A flat shelf carries two air cylinders, each held at both ends by one of these supports. The cylinder's axis runs 50 mm above the shelf. Its end faces are 54 mm square, with four M6 threads on a 38 mm square; at the rod end a round boss, 35 mm across and 18 mm long, stands out from the face. The shelf has two holes for M6 screws, 30 mm apart and 19 mm beyond the end face. The same support must fit either end. The cylinder pushes with up to 754 N and pulls with 633 N along its axis, shared by its two supports. There is 34 mm free beyond the end face. With four to a gripper, 80 are needed a year, for indoor use.

One bent angle does the job: an upright against the cylinder and a base on the shelf. It is S235 sheet, laser-cut with all its holes and bent once, with an inside radius equal to the 4 mm thickness.

Each support takes half of 754 N. Treated as a free post, with the force 46 mm above the base, it sees 377 × 46/(54 × 4²/6) = 120 MPa, about half the steel's yield.

The upright is 54 mm wide and 77 mm high, so it covers the cylinder's end face exactly. A 36 mm hole clears the 35 mm boss, which lets one pattern serve both ends.

The base points away from the cylinder, where its screws can be reached. It is 27 mm long and stays inside the 34 mm available. All six screw holes are 6.6 mm, which leaves some play for lining up the cylinder.

The part in build123d (millimetres):

```python
"""Cylinder foot."""

from build123d import *

def grid(xs, ys):
    return [(x, y) for x in xs for y in ys]


def both(v, middle=0):
    return (middle - v, middle + v)


CLEAR = {4: 4.5, 5: 5.5, 6: 6.6, 8: 9, 10: 11}
BEAM = 100
BEAM_TOP = BEAM / 2
CYLINDER_W = 54
CYLINDER_SCREWS = grid(both(19), both(19))
CYLINDER_FOOT, CYLINDER_BOSS = dict(base=27, high=BEAM_TOP + CYLINDER_W / 2, wide=CYLINDER_W, t=4), 36
CYLINDER_FOOT_HOLES = grid([19], both(15))


def outline(corners):
    """A face from corners (x, y) or (x, y, radius)."""
    with BuildSketch() as sketch:
        turn = sum(a[0] * b[1] - a[1] * b[0] for a, b in zip(corners, [*corners[1:], corners[0]]))
        Polygon(*[c[:2] for c in corners][::1 if turn > 0 else -1], align=None)
        for x, y, r in (c for c in corners if len(c) == 3):
            fillet(sketch.vertices().sort_by_distance((x, y, 0))[0], r)
    return sketch.sketch


def through(d, spots, face=Plane.XY):
    with Locations(face), Locations(*spots):
        Hole(d / 2)


def angle(base, high, wide, t):
    """Sheet bent up once, at a radius of its thickness; the outer corner is the y axis."""
    section = [(0, 0, 2 * t), (base, 0), (base, t), (t, t, t), (t, high), (0, high)]
    extrude(Plane.XZ * outline(section), wide / 2, both=True)


axis = Plane.YZ.shift_origin((0, 0, BEAM_TOP))
with BuildPart() as foot:
    angle(**CYLINDER_FOOT)
    through(CYLINDER_BOSS, [(0, 0)], axis)
    through(CLEAR[6], CYLINDER_SCREWS, axis)
    through(CLEAR[6], CYLINDER_FOOT_HOLES)

result = foot.part
```
